An electric motor has to be mounted on a plywood cap so that motor and mount lift off together. The motor's 40 mm base has four M3 threads, 5 mm deep, at 12.5 mm radius, and a 7 mm shaft collar that turns flush with its underside. The cap takes four M3 bolts at 30 mm radius, in line with the threads, and has clearance holes under the motor's screw heads. The motor's turning bell is 46 mm in diameter. The load is 40 N along the axis, away from the cap, with 0.8 N m about it. This is for a light flying craft, one a year.

The motor's screws enter from below, so it needs a plate of its own that can then be bolted down from above. I laser-cut it from 2 mm 5052 aluminium and tumble off the burrs.

Only the lines between screws and bolts carry load, so the plate is a cross with arms 11 mm wide and a small hub of 12.5 mm radius. The arms end beyond the bell, and the bolt heads at 30 mm stay clear of it.

Thrust puts 10 N on each arm over the 17.5 mm from bolt to screw. At the screw hole 7.6 mm of width is left: 175/5.1 = 34 MPa, against a yield near 190 MPa.

All eight holes are 3.4 mm for M3. A 9 mm centre hole keeps 1 mm round the turning collar. At 2 mm thick, the plate lets an M3 x 6 screw enter the base by 4 mm.

The part in CadQuery (millimetres):

```python
"""Motor plate."""

import cadquery as cq

PLATE_T = 2
MOTOR_CROSS, BOLT_R, M3_CLEAR = 25, 30, 3.4  # motor base: four M3 on a 25 cross

plate = cq.Workplane("XY").circle(MOTOR_CROSS / 2).extrude(PLATE_T)
for turn in (45, -45):
    arm = cq.Workplane("XY").slot2D(2 * BOLT_R + 11, 11, turn).extrude(PLATE_T)
    plate = plate.union(arm)

# the shaft's end turns here
plate = plate.faces(">Z").workplane(origin=(0, 0, 0)).hole(2 * 4.5)
for radius in (BOLT_R, MOTOR_CROSS / 2):
    plate = (
        plate.faces(">Z")
        .workplane(origin=(0, 0, 0))
        .polarArray(radius, 45, 360, 4)
        .hole(M3_CLEAR)
    )

result = plate
```
